- It turns a motor's drive through 90° with a reduction of 2.75, and passes it to a spur wheel.
- Datum: the point where the motor's axis meets this gear's axis; h runs along the gear's axis.
- Motor pinion: brass, 12 teeth, module 0.8, 20°, shift +0.3. It lies at h 0 and covers 11 to 16.5 mm from the gear's axis.
- Spur wheel: 39 teeth, module 0.8, shift -0.3, h -3 to 3, at 20.4 mm centres.
- It runs on a fixed 4 mm steel pin, between fixed faces at h -3.4 and 11.1.
- Radial room: 15.8 mm.
- 2,180 rpm. At stall the motor pinion pushes with 9 N and the spur teeth carry 26 N.
- Greased for life, down to -30 °C.
- 8,000 a year.

Both sets of teeth are moulded as one PA6 piece, so no joint has to carry the torque between them. Nylon runs quietly on brass and, greased, on the steel pin.

The reduction gives 33 crown teeth. They occupy radii 13 to 15.2 mm. At the outer end their tips are already down to about 0.2 mm wide, so a wider face would only come to a point. The motor pinion overlaps this band at both ends.

The spur has 12 teeth with a shift of +0.3, which avoids undercut and suits the 20.4 mm centres. It is 7 long for a 6 mm wheel.

The crown teeth are pushed away from the motor pinion, so the gear leans on its long end. That end, 8 mm across, has 0.1 mm of play; the other has 0.4. A 2.5 mm disc backs the crown, and the 4.2 mm bore runs freely on the pin.

CAD program (FreeCAD, mm):

```python
"""Crown gear. z starts at the spur's free end, and the motor's axis lies at z = 3: h = z - 3."""

import FreeCAD as App
import Part
from FreeCAD import Vector
from math import acos, cos, degrees, pi, radians, sin, tan

MODULE = 0.8
PRESSURE = 20
SHIFT = 0.3
BACKLASH = 0.1
PINION_TEETH = 12
CROWN_TEETH = 33
CROWN_FACE = (13, 15.2)
CROWN_Y = 3
GEAR_BORE = 4.2
GEAR_Y = 11
CROWN_PINION_W = 7
GEAR_WEB = 2.5


def polar(r, angle):
    return Vector(r * cos(radians(angle)), r * sin(radians(angle)), 0)


def section(*points):
    """A closed outline of straight lines."""
    return Part.makePolygon([*points, points[0]])


def spur_teeth(count, shift, backlash):
    """The outline of an involute gear, with a tooth on +x."""
    pitch, angle = MODULE * count / 2, radians(PRESSURE)
    base, root, tip = pitch * cos(angle), pitch + MODULE * (shift - 1.25), pitch + MODULE * (shift + 1)
    half = (MODULE * (pi / 2 + 2 * shift * tan(angle)) - backlash) / (2 * pitch) + tan(angle) - angle
    start = max(base, root)
    flank = [(r, degrees(half - tan(acos(base / r)) + acos(base / r))) for r in (start, (start + tip) / 2, tip)]
    foot, land, step = flank[0][1], flank[2][1], 360 / count
    edges = []
    for k in range(count):
        mid = k * step
        if root < start:
            edges.append(Part.LineSegment(polar(root, mid - foot), polar(start, mid - foot)).toShape())
        edges.append(Part.Arc(*(polar(r, mid - off) for r, off in flank)).toShape())
        edges.append(Part.Arc(*(polar(tip, mid + off) for off in (-land, 0, land))).toShape())
        edges.append(Part.Arc(*(polar(r, mid + off) for r, off in reversed(flank))).toShape())
        if root < start:
            edges.append(Part.LineSegment(polar(start, mid + foot), polar(root, mid + foot)).toShape())
        edges.append(Part.Arc(*(polar(root, mid + off) for off in (foot, step / 2, step - foot))).toShape())
    return Part.Face(Part.Wire(edges))


PINION_TIP_R = MODULE * (PINION_TEETH / 2 + SHIFT + 1)
CROWN_ROOT = CROWN_Y + MODULE * (PINION_TEETH / 2 + SHIFT + 1.25)


def crown_tooth(radius):
    """A face-gear tooth at that radius: the rack that the pinion rolls on there."""
    nominal, angle = MODULE * CROWN_TEETH / 2, radians(PRESSURE)
    lean, rolling = acos(nominal * cos(angle) / radius), radius * PINION_TEETH / CROWN_TEETH
    pinion = 2 * rolling * ((pi / 2 + 2 * SHIFT * tan(angle)) / PINION_TEETH + tan(angle) - angle - tan(lean) + lean)
    half = lambda z: (2 * pi * radius / CROWN_TEETH - pinion - BACKLASH) / 2 + (z - CROWN_Y - rolling) * tan(lean)
    tip = CROWN_ROOT - 2.25 * MODULE
    return section(
        Vector(radius, -half(tip), tip),
        Vector(radius, half(tip), tip),
        Vector(radius, half(CROWN_ROOT), CROWN_ROOT),
        Vector(radius, -half(CROWN_ROOT), CROWN_ROOT),
    )


back, end = CROWN_ROOT + GEAR_WEB, CROWN_Y + GEAR_Y
tooth = Part.makeLoft([crown_tooth(radius) for radius in CROWN_FACE], True, True)
teeth = [tooth.rotated(Vector(0, 0, 0), Vector(0, 0, 1), k * 360 / CROWN_TEETH) for k in range(CROWN_TEETH)]

profile = section(
    Vector(0, 0, CROWN_PINION_W),
    Vector(PINION_TIP_R + 0.1, 0, CROWN_PINION_W),
    Vector(PINION_TIP_R + 0.2, 0, CROWN_ROOT),
    Vector(CROWN_FACE[1] + 0.2, 0, CROWN_ROOT),
    Vector(CROWN_FACE[1] + 0.15, 0, back),
    Vector(4.1, 0, back),
    Vector(4, 0, end),
    Vector(0, 0, end),
)
gear = Part.Face(profile).revolve(Vector(0, 0, 0), Vector(0, 0, 1), 360)
spur = spur_teeth(PINION_TEETH, SHIFT, BACKLASH).extrude(Vector(0, 0, CROWN_PINION_W))
gear = gear.multiFuse([spur, *teeth])
gear = gear.cut(Part.makeCylinder(GEAR_BORE / 2, end + 2, Vector(0, 0, -1)))

result = gear
Part.show(result)
```
